Behind a small flap in a robot's rear hatch are the main switch and the brake release. This part seats and holds the flap.

- Datum: the hatch's outer face, at the centre of the flap's opening.
- The hatch is 3 mm ABS, slightly bowed. Its opening is 109 × 61 mm.
- The flap is 108 × 60 × 3 mm and must lie flush. A notch 24 mm wide and 4 mm high is cut through it at the middle of its lower edge. A sprung hook on each short side, 49.8 mm from the centre, catches behind an edge 16 mm deep and stands out 0.8 mm.
- Staff open it with a fingernail at the middle of the lower edge, and no tool.
- Switch and lever need a clear way of 90 × 46 mm.
- Nothing may show on the hatch's outside.
- Production: 200 a year.

One ring does all of it. Outside it measures 120 × 72 mm, so it overlaps the hatch behind the opening and can be bonded there. Its front follows the bowed wall, 0.15 mm behind it for the adhesive. Inside it is 100 × 52 mm. That leaves a ledge of about 4 mm all round for the flap, and more than the clear way that switch and lever need.

The ring ends 16 mm behind the hatch's face, and that rear edge is what the hooks catch. At 50 mm from the centre its short sides leave them 0.2 mm of play.

For the fingernail, the lower ledge is cut away over 24 mm, to a depth of 9 mm. A bowed seat and a local notch at 200 a year are simplest to sinter from PA12 powder, with no mould.

The part in CadQuery (millimetres):

```python
"""Flap frame."""

import cadquery as cq

WALL = 3
BOND = 0.15  # bond line between a cover and what is glued to it
SEAM = 1  # the opening is this much wider and higher than the flap
REAR_PLAN = (445, 750, 275, 115)
FLAP = (108, 60)
FLAP_LEDGE, FLAP_DEEP, NAIL = 4, 16, (24, 4, 9)  # its frame; width, height and depth of the notch for a fingernail


def nail_notch():
    wide, high, deep = NAIL
    return (
        cq.Workplane("XY")
        .box(wide, high + SEAM / 2, deep + 1, centered=(True, False, False))
        .translate((0, -(FLAP[1] + SEAM) / 2, -deep))
    )


def hatch_skin(inset):
    """The inside of the bowed hatch, with its outer face touching z = 0 before the inset."""
    tip, bow, half, radius = REAR_PLAN
    return cq.Workplane("XZ", origin=(0, 0, -bow)).circle(bow - inset).extrude(FLAP[1], both=True)


opening = (
    cq.Workplane("XY")
    .rect(FLAP[0] - 2 * FLAP_LEDGE, FLAP[1] - 2 * FLAP_LEDGE)
    .extrude(-FLAP_DEEP)
    .edges("|Z")
    .fillet(3)
)

frame = (
    cq.Workplane("XY")
    .rect(FLAP[0] + 12, FLAP[1] + 12)
    .extrude(-FLAP_DEEP)
    .edges("|Z")
    .fillet(8)
    .cut(opening)
    .cut(nail_notch())
    .intersect(hatch_skin(WALL + BOND))
)

result = frame
```
